This is the middle layer, 7 mm thick, of a small model horse's body. Two side plates are glued over it and share its outline, about 70 mm from muzzle to rump. The datum is the supporting post's centre line at hip height, x toward the tail, z up.

The post is 5 × 5 mm, ends at z = −4.5, and lies against the far side plate. Forced, it bends with about 500 N mm.

A 7 mm front axle turns in the side plates at (−24.5, −1.5). The tail, 6 mm thick, goes in from behind after gluing. It swings about (16.5, 0) on a hub of 6 mm radius; its finger reaches forward to x = 0 and sweeps z = 2.5 to 11. Wing levers sweep z = −2 to 9.3 between x = 2 and 5. Two 3.2 mm pins at (−38.5, 25.5) and (−12, −3) line up the layers. Thirty a year, for indoor use.

The rear of this layer is largely room for things that move. One opening holds the tail's hub, the finger and both wing levers. It is open at the rump, so the tail can slide in after the body is glued.

The post needs a firm seat, but the belly is only about 5 mm below its end. A tongue therefore runs down in front of the post to z = −21, which gives a glued face 16.5 mm long. The socket is 5.2 mm wide and 5.2 mm deep from the far face, leaving 1.8 mm of material in front.

The front axle's hole is 7.6 mm, wider than a running fit, so that only the side plates carry the axle. The two locating holes are 3.4 mm.

It is printed in PLA with the near face on the bed. The socket then opens upward and needs no support.

The part in CadQuery (millimetres):

```python
"""Body core. The body's middle layer, with room for the tail and the wing levers, and the post's socket.

It is drawn lying down: x is the brief's x, y is the brief's z, and z here runs from the far face at 0 to the near face."""

import math

import cadquery as cq

RUN = 0.3  # a running bore over its pin
GLUE = 0.2  # a glued seat over its pin or tenon
LEAD = 0.4  # lead-in chamfer of bores and pins
POST_W = 5
CORE_T = 7
STUB_L = 21  # the core's tongue in front of the post ends this far under the hip
SOCKET_TOP = -4.5
SHOULDER = (-24.5, -1.5)
EYE = (-38.5, 25.5)
EYE_D = 3.2
SHOULDER_JOURNAL_D = 7
BODY_DOWEL = (-12, -3)
CORNER_R = 0.6
BODY_OUTLINE = [
    [(-42.8, 36), (-41, 35.5)], [(-41, 35.5), (-38.5, 32.8), (-36, 32.8), (-31.5, 34.6), (-25.5, 34.7), (-19.8, 35)],  # ear and poll
    [(-19.8, 35), (-19.8, 33.4)], [(-19.8, 33.4), (-23, 32.8)], [(-23, 32.8), (-23, 31.2)], [(-23, 31.2), (-18, 30.6), (-11, 27), (-5.5, 22)],  # mane
    [(-5.5, 22), (2, 20.2)], [(2, 20.2), (2, 18.6)], [(2, 18.6), (-3, 18.5)], [(-3, 18.5), (0.5, 15.8), (4, 13.5), (9, 11.9), (16.5, 11.3),  # withers and back
     (23.5, 8), (26.5, 0), (23.5, -8), (16.5, -11), (11.5, -10), (7, -8.2), (2.5, -9), (-7.5, -10.4), (-16.5, -8.4), (-24.5, -7.2), (-29.6, -4), (-29.4, 3), (-27.8, 8), (-28.6, 13), (-30.5, 19)],  # rump, belly and chest
    [(-30.5, 19), (-33, 17), (-36.7, 12.5), (-38.7, 9)], [(-38.7, 9), (-41.7, 9.8), (-43.8, 12.5), (-43, 17), (-41.3, 21)],  # jaw and muzzle
    [(-41.3, 21), (-42.3, 25.5), (-41, 30), (-41.3, 32.5), (-42.8, 36)],  # brow
]
CORE_ROOM = [(-0.5, -2.5), (9, -2.5), (13, -6.6), (23, -6.6), (23, -12), (30, -12), (30, 14), (13, 14), (13, 10.4), (7.5, 11.2), (5, 12), (3, 12), (-0.5, 9)]


def corner(a, b):
    """Where a corner's round leaves edge a and meets edge b, as fractions of their lengths, and a point on the round."""
    up = cq.Vector(0, 0, 1)
    r = math.copysign(CORNER_R, a.tangentAt(1).cross(b.tangentAt(0)).z)
    u, v = 1.0, 0.0
    for _ in range(30):
        ta, tb = a.tangentAt(u), b.tangentAt(v)
        centre = a.positionAt(u) + up.cross(ta) * r
        gap = b.positionAt(v) + up.cross(tb) * r - centre
        turn = ta.cross(tb).z
        u += gap.cross(tb).z / turn / a.Length()
        v -= ta.cross(gap).z / turn / b.Length()
    return u, v, centre + (a.endPoint() - centre).normalized() * CORNER_R


def outline(runs):
    edges = []
    for run in runs:
        points = [cq.Vector(*p) for p in run]
        edges.append(cq.Edge.makeLine(*points) if len(run) == 2 else cq.Edge.makeSpline(points))
    corners = [corner(edges[i - 1], edges[i]) for i in range(len(edges))]
    sides = [
        edge.trim(edge.paramAt(start[1]), edge.paramAt(end[0]))
        for edge, start, end in zip(edges, corners, corners[1:] + corners[:1])
    ]
    rounded = []
    for i, side in enumerate(sides):
        rounded.append(cq.Edge.makeThreePointArc(sides[i - 1].endPoint(), corners[i][2], side.startPoint()))
        rounded.append(side)
    return cq.Wire.assembleEdges(rounded)


body = cq.Workplane("XY").add(outline(BODY_OUTLINE)).toPending().extrude(CORE_T)
room = cq.Workplane("XY").polyline(CORE_ROOM).close().extrude(CORE_T)
tongue = (
    cq.Workplane("XY")
    .box(POST_W + GLUE, STUB_L + SOCKET_TOP, CORE_T - POST_W, centered=(True, False, False))
    .translate((0, -STUB_L, POST_W))
)
socket = (
    cq.Workplane("XY")
    .box(POST_W + GLUE, STUB_L, POST_W + GLUE, centered=(True, False, False))
    .translate((0, SOCKET_TOP - STUB_L, 0))
)

result = (
    body.cut(room)
    .union(tongue)
    .cut(socket)
    .faces(">Z")
    .workplane(origin=(0, 0, 0))
    .pushPoints([SHOULDER])
    .hole(SHOULDER_JOURNAL_D + 2 * RUN)
    .faces(">Z")
    .workplane(origin=(0, 0, 0))
    .pushPoints([EYE, BODY_DOWEL])
    .hole(EYE_D + GLUE)
    # lead-ins at both mouths of every bore
    .edges("%CIRCLE")
    .filter(lambda e: e.radius() > EYE_D / 2)
    .chamfer(LEAD)
)
```
